- In a planetary gearbox, this part supports the free ends of three planet pins; their other ends are fixed in the carrier.
- Datum: the gearbox axis and the end face of the carrier's three posts, on which this part lies.
- Pins: ends 12 in diameter and 7.5 long, at radius 32.73, at 0°, 120° and 240°.
- Round each pin, a hardened thrust washer, 29 in outside diameter and 1 thick, lies between the planet and this part; the planet has 0.4 of end float.
- Posts: M8 threads at radius 39, at 60°, 180° and 300°.
- A sun gear, 29.2 over its tips, passes through the middle.
- Around it: fixed ring teeth with a 102.25 bore.
- The next carrier turns 9.6 from the posts, at five times the speed.
- Each planet loads its pin with 7.2 kN at the peak; about half comes here.
- Runs in oil; 300 a year.

It is a disc with seven holes, so it is laser-cut from C45. The three pin holes need accuracy, and they are reamed in one set-up so that their spacing is right. The face on the posts also bears the planets' thrust washers, so after cutting it is ground flat and free of scale and burrs.

Thickness follows from the room: 8 mm of the 9.6 takes the 7.5 mm pin ends whole and leaves 1.6 to the faster carrier. For the same reason the three M8 screws are countersunk flush.

The holes are 12.03 mm, so the plate slides over three fixed pins at once, and each has a lead-in to find its pin. About 6 mm of each hole bears, so 3,600 / (12 × 6) gives 50 MPa.

The outside is 100 mm, 1.1 clear of the ring teeth all round; the bore is 34 mm, 2.4 clear of the sun. The countersinks come within 2 mm of the rim, which is the tightest wall in the piece.

The part in build123d (millimetres):

```python
"""Output carrier plate."""

from math import cos, radians, sin
from build123d import *

def polar(radius, angle):
    return radius * cos(radians(angle)), radius * sin(radians(angle))


clearance_of = {4: 4.5, 5: 5.5, 6: 6.6, 8: 9, 10: 11, 12: 13.5}
head_sink = 0.1
countersink_of = {d: 2.24 * d + 2 * head_sink for d in (6, 8, 10, 12)}  # for ISO 10642 heads
orbit2 = 32.73  # the shifted teeth work at 21.1 degrees on the sun and 18 in the ring
planet_angles, post_angles = (0, 120, 240), (60, 180, 300)
carrier_plate_t = 8
carrier2_d = 100
post2_r = 39
plate2_bore = 34
pin_end_d = 12
pin_mouth_d = 13.4
pin_slip = 0.03
ON_FACE = (Align.CENTER, Align.CENTER, Align.MIN)


def pin_holes(orbit, z, d, depth):
    """Three reamed holes that rise from the height z, each with a lead-in."""
    with Locations([(*polar(orbit, angle), z) for angle in planet_angles]):
        Cylinder(d / 2, depth, align=ON_FACE, mode=Mode.SUBTRACT)
        Cone(pin_mouth_d / 2, pin_mouth_d / 2 - 1, 1, align=ON_FACE, mode=Mode.SUBTRACT)


d = carrier2_d
bore = plate2_bore
orbit = orbit2
post_r = post2_r
screw = 8

with BuildPart() as plate:
    Cylinder(d / 2, carrier_plate_t, align=ON_FACE)
    with Locations((0, 0, carrier_plate_t)):
        Hole(bore / 2)
        with Locations([polar(post_r, angle) for angle in post_angles]):
            CounterSinkHole(clearance_of[screw] / 2, countersink_of[screw] / 2, counter_sink_angle=90)
    pin_holes(orbit, 0, pin_end_d + pin_slip, carrier_plate_t)

result = plate.part
```
